A mower's petrol tank is a long shell of 2 mm steel sheet, open at both ends, and this part closes an end fuel-tight. There the shell measures 66 mm from rear to front and 190 mm high outside, with square corners except at the upper rear, where the sheet is folded to an outside radius of 4 mm. A bracket 56 mm wide and 60 mm high is welded to the closure's outer face, centred 33 mm from the rear and starting 37 mm up, and carries half of the full tank's 13 kg over rough ground; we need 600 a year.

The closure needs a weld without a gap all round, and enough body for the bracket. I lay a flat plate over the shell's end instead of setting one inside: a plate that sits on the edges shows the welder the whole joint from outside and needs no close fit. It has the shell's own outline, 66 x 190 mm, with the 4 mm radius at the upper rear, so no corner stands out or leaves a hole to fill. At 2 mm DC01 it matches the shell, so both sides of the weld heat alike. The bracket spreads its load over most of the plate's width. Laser cutting gives the outline in one pass, and tumbling takes off the burr. It has no holes, and the plate fits either end, with one face or the other outward.

The part in build123d (millimetres):

```python
"""Tank end."""

from math import acos, sin, tan
from build123d import *

TANK_D = 66
TANK_H = 190
TANK_T = 2


def facing_up(edges):
    face = Face(Wire(edges))
    return face if face.normal_at().Z > 0 else -face


def outline(*corners):
    """A closed outline through corners (x, y) or (x, y, radius)."""
    points, arcs = [Vector(c[0], c[1]) for c in corners], []
    for k, (p, c) in enumerate(zip(points, corners)):
        r = c[2] if len(c) > 2 else 0
        a, b = (points[k - 1] - p).normalized(), (points[(k + 1) % len(points)] - p).normalized()
        half = acos(max(-1, min(1, a.dot(b)))) / 2
        arcs.append((p + a * r / tan(half), p + (a + b).normalized() * (r / sin(half) - r), p + b * r / tan(half)) if r else (p, None, p))
    edges = []
    for (start, middle, end), following in zip(arcs, arcs[1:] + arcs[:1]):
        if middle is not None:
            edges.append(Edge.make_three_point_arc(start, middle, end))
        if (following[0] - end).length > 1e-5:
            edges.append(Edge.make_line(end, following[0]))
    return facing_up(edges)


def raise_up(face, z0, z1, mode=Mode.ADD, place=Location()):
    extrude(place * Pos(0, 0, z0) * face, z1 - z0, mode=mode)


with BuildPart() as end:
    raise_up(outline((0, 0), (TANK_D, 0), (TANK_D, TANK_H), (0, TANK_H, 4)), 0, TANK_T)

result = end.part
```
